Design the screw that raises and lowers a probe carriage by hand over 12.7 mm, stops it at both ends and holds it when released, with 6 N of weight and up to 15 N of cable pull along its axis. Heights count from the top of the slide's bed: a bronze bush with a 4.00 mm bore has washers on both ends, whose outer faces are at 4.5 and 15.3 mm; four 8 mm disc springs, 1.3 mm high when pressed to 33 N, go under the lower one in a 9.5 mm recess, and the knob, with a 4 mm bore and an M3 set screw at 18.4 mm, seats at 15.7 mm and is closed at 23.8 mm. At mid travel a 10 mm long drive nut, M5 x 0.4 left-hand, is centred 30.5 mm below the datum, with a 5 mm second nut 7 mm above it; a stop ring with an M2.5 screw goes on the lower tip, and 300 are needed a year in clean-room air.

Holding without a lock comes from the fine thread. A 0.4 mm lead on M5 rises at about 1.5°, far below the friction angle of steel on bronze, so the weight and the cable can't turn it.

Both stops are on the screw. At the top of the travel the second nut's upper face is 30.5 - 6.35 - 5 - 7 - 5 = 7.15 mm below the datum, and there a 6 mm shank ends in a shoulder. At the bottom the drive nut's lower face reaches 41.85 mm, where the screw ends and the ring sits. The stopping force thus stays between screw and nuts.

A 7.5 mm collar backs the disc springs. Above the bush, a 3.8 mm groove takes a circlip, which carries the hanging weight. The journal is 3.97 mm, for 0.03 mm of play, and a flat at its end takes the knob's set screw. A 1.5 mm relief lets the threading tool run out.

It is turned from 303 stainless, which cuts cleanly and needs no plating.

The model, in build123d:

```python
"""Z lead screw. The collar's thrust face lies on z = 0, 3.21 above the top of the slide's bed, and the journal stands up from it."""

import math
from dataclasses import dataclass
from build123d import *

BASE_H = 17.6
GAP = 0.6  # between a bed and its carriage; the inner ways stand on a pad of this height
SADDLE_H = 20.2
SADDLE_X = 59.4
WEDGE_H = 57
WEDGE_FRONT = 31.8
WEDGE_Y = -5.6
Z_CARRIAGE_L = 37.5
Z_CARRIAGE_DROP, Z_BED_L = 28, 54  # down from the wedge's top
Z_TRAVEL = 12.7
LEAD_IN = 0.3  # chamfer at the mouth of a seat and at a shaft's end
WAY_GAP = 1
WAY_SET_BACK = 0.5  # the X and Y inner ways and their covers end short of the bed, so that knob block and end plate seat on the bed alone
PRELOAD_ROOM = 0.3  # behind the outer way that the preload screws set, so that it can be backed off
Z_PLATE_SCREW = (21, 10.5)
BED_PLATE_T = 0.91
LEAD_D = 5
SHANK_D, THREAD_RELIEF = 6, 1.5  # the shank's shoulder ends the travel toward the knob
JOURNAL_D, JOURNAL_PLAY, JOURNAL_FLAT, JOURNAL_FLAT_L = 4, 0.03, 0.4, 4.5
COLLAR_D, COLLAR_T, CENTRE_DEPTH = 7.5, 2, 2.6
WASHER_T = 0.5
COLLAR_SPRING_ROOM = 1.3
PTFE_T = 0.8
GROOVE_D, GROOVE_W = 3.8, 0.5  # for a DIN 471 circlip
CIRCLIP_T = 0.4
BLOCK_T = 13
BLOCK_SCREW_PITCH = 20.4
BLOCK_RECESS = 5  # for the collar, its springs and two washers
BUSH_PROUD = 0.1  # of the aluminium round it, so that the thrust is taken on bronze
NUT_W = 7.4
NUT_L = 10
NUT_CLEAR = 0.3
NUT_KEY_W = 3
Z_NUT_AT = 2.5
BACKLASH_NUT_L = 5
NUT_SPRING = dict(wire=0.7, outer=7, active_coils=4, free_length=14, fitted_length=7)  # 17 N, more than the cable pulls
BACKLASH_REACH = NUT_SPRING["fitted_length"] + BACKLASH_NUT_L
STOP_RING_T = 1.9
STOP_SCREW_D, STOP_SCREW_L = 2.5, 6
STOP_SCREW_HOLD = STOP_SCREW_L - STOP_RING_T
BLOCK_FACE = BED_PLATE_T + BLOCK_T
RECESS_FLOOR = BED_PLATE_T + BLOCK_RECESS
BUSH_END, BUSH_FACE = RECESS_FLOOR - BUSH_PROUD, BLOCK_FACE + BUSH_PROUD
PTFE_SEATS = (BUSH_END - PTFE_T, BUSH_FACE)
WASHER_SEATS = (PTFE_SEATS[0] - WASHER_T, PTFE_SEATS[1] + PTFE_T)
THRUST_FACE = WASHER_SEATS[0] - COLLAR_SPRING_ROOM
KNOB_SEAT = WASHER_SEATS[1] + WASHER_T + CIRCLIP_T  # the groove's outer flank; the knob goes on up to the circlip
JOURNAL_END = 21.2
SCREWS = {2: (0.4, 2.4, 4.2, 3.8, 1.5), 2.5: (0.45, 2.9, 5, 4.5, 2), 3: (0.5, 3.4, 6, 5.5, 2.5), 4: (0.7, 4.5, 7.5, 7, 3)}
SIDES = (-1, 1)
DOWN = (0, 0, -1)
HANGING = (Align.CENTER, Align.CENTER, Align.MAX)


def facing(point, outward, x_dir=None):
    """A place on a face, with its z pointing out of the work."""
    return Plane(origin=point, x_dir=x_dir, z_dir=outward).location


def lifted(z):
    return Pos(0, 0, z)


def about(size, middle=0):
    return middle - size / 2, middle + size / 2


@dataclass(frozen=True)
class Section:
    """The cross-section of a slide: y across it, z up from its bed."""
    way_face: float  # the grooved face of the inner ways
    way_w: float
    way_h: float
    way_screw: float
    way_holes: float  # from the grooved face
    land_h: float
    channel_floor: float
    ceiling: float
    lead_y: float
    lead_z: float
    nut_w: float  # with the key, if that lies beside the backlash nut
    block_y: float
    block_w: float
    block_z: tuple
    block_screw: tuple

    @property
    def vee_z(self):
        return GAP + self.way_h / 2

    @property
    def way_top(self):
        return GAP + self.way_h

    @property
    def pocket(self):
        return self.way_face + WAY_GAP + self.way_w

    @property
    def way_seats(self):
        return -self.pocket, self.pocket + PRELOAD_ROOM

    @property
    def nut_y(self):
        return self.lead_y - (self.nut_w - NUT_W) / 2

    @property
    def channel_w(self):
        return self.nut_w + 2 * NUT_CLEAR


WIDE = Section(way_face=18.8, way_w=8, way_h=8, way_screw=2.5, way_holes=4, land_h=4, channel_floor=0.6, ceiling=11,
               lead_y=6, lead_z=4.6, nut_w=NUT_W + NUT_KEY_W, block_y=0, block_w=38, block_z=(-5, 13.1), block_screw=(BLOCK_SCREW_PITCH / 2, -1.7))
NARROW = Section(way_face=13.7, way_w=6.5, way_h=6, way_screw=2, way_holes=3.3, land_h=2.5, channel_floor=-2, ceiling=7.3,
                 lead_y=2.4, lead_z=2, nut_w=NUT_W, block_y=2.4, block_w=32, block_z=(-6.8, 11.8), block_screw=(BLOCK_SCREW_PITCH / 2, -3))


@dataclass(frozen=True)
class Slide:
    """One axis. Its frame lies on the bed at the knob's end, with x along the travel."""
    frame: Location
    section: Section
    bed_l: float
    bed_holes: tuple  # count and pitch in an inner way
    carriage_l: float
    carriage_holes: tuple
    middle: float  # of the travel
    at: float  # where the carriage stands
    travel: float
    rollers: int
    plate_screw: tuple
    nut_at: float = 0  # from the carriage's middle

    @property
    def carriage(self):
        return self.frame * Pos(self.at, 0, 0)

    @property
    def inner_way_l(self):
        return self.bed_l - (2 * WAY_SET_BACK if self.section is WIDE else 0)

    @property
    def range(self):
        return [round(self.middle + side * self.travel / 2 - self.at, 2) for side in SIDES]

    @property
    def screw_ends(self):
        """The lead screw's shoulder and tip, which the nuts reach at the ends of the travel."""
        near, far = about(self.travel + NUT_L, self.middle + self.nut_at)
        return near - BACKLASH_REACH, far


TURNED_OVER = Rot(180, 0, 0)
X_BED = lifted(BASE_H)
Z_BED = facing((WEDGE_FRONT, 0, WEDGE_H), (1, 0, 0), DOWN)  # on the wedge
SADDLE = X_BED * Pos(SADDLE_X, 0, 0)
WEDGE = SADDLE * Pos(0, WEDGE_Y, SADDLE_H)
Z_SLIDE = Slide(WEDGE * Z_BED, NARROW, Z_BED_L, (3, 17), Z_CARRIAGE_L, (3, 10), Z_CARRIAGE_DROP, Z_CARRIAGE_DROP, Z_TRAVEL, 7, Z_PLATE_SCREW, Z_NUT_AT)


def slab(x, y, z, at=Location(), mode=Mode.ADD):
    """A box between two values on each axis."""
    with Locations(at * Pos(sum(x) / 2, sum(y) / 2, sum(z) / 2)):
        Box(*(abs(b - a) for a, b in (x, y, z)), mode=mode)


def bore(place, d, depth):
    with Locations(place):
        Cylinder(d / 2, depth, align=HANGING, mode=Mode.SUBTRACT)


def drill(place, d, depth):
    bore(place, d, depth)
    with Locations(place * lifted(-depth)):
        Cone(0, d / 2, 0.3 * d, align=HANGING, mode=Mode.SUBTRACT)


def tap_depths(d, hold):
    """Thread and core hole for a screw that enters by hold."""
    pitch = SCREWS[d][0]
    return hold + 1.5 * pitch, hold + 3.5 * pitch


def tap(place, d, hold):
    thread_depth, core_depth = tap_depths(d, hold)
    bore(place, d, thread_depth)
    drill(place, d - SCREWS[d][0], core_depth)


def profile(points, plane=Plane.XY):
    with BuildSketch(plane, mode=Mode.PRIVATE) as outline:
        with BuildLine():
            Polyline(*points, close=True)
        make_face()
    return outline.sketch


def turned(points):
    revolve(profile(points, Plane.XZ), Axis.Z)


slide = Z_SLIDE

shoulder, end = (-THRUST_FACE - x for x in slide.screw_ends)
r, root, journal, top = LEAD_D / 2, LEAD_D / 2 - LEAD_IN, (JOURNAL_D - JOURNAL_PLAY) / 2, JOURNAL_END - THRUST_FACE
centre_hole = [(0, end + CENTRE_DEPTH), (CENTRE_DEPTH * math.tan(math.radians(30)), end)]
relief = [(r, shoulder - THREAD_RELIEF), (root, shoulder - THREAD_RELIEF), (root, shoulder), (SHANK_D / 2, shoulder)]
collar = [(SHANK_D / 2, -COLLAR_T), (COLLAR_D / 2, -COLLAR_T), (COLLAR_D / 2, 0)]
flank = KNOB_SEAT - THRUST_FACE
groove = [(journal, flank - GROOVE_W), (GROOVE_D / 2, flank - GROOVE_W), (GROOVE_D / 2, flank), (journal, flank)]
with BuildPart() as screw:
    turned([*centre_hole, (root, end), (r, end + LEAD_IN), *relief, *collar, (journal, 0), *groove, (journal, top - LEAD_IN), (journal - LEAD_IN, top), (0, top)])
    slab((JOURNAL_D / 2 - JOURNAL_FLAT, JOURNAL_D), about(JOURNAL_D), (top - JOURNAL_FLAT_L, top), mode=Mode.SUBTRACT)
    tap(lifted(end) * TURNED_OVER, STOP_SCREW_D, STOP_SCREW_HOLD)

result = screw.part
```
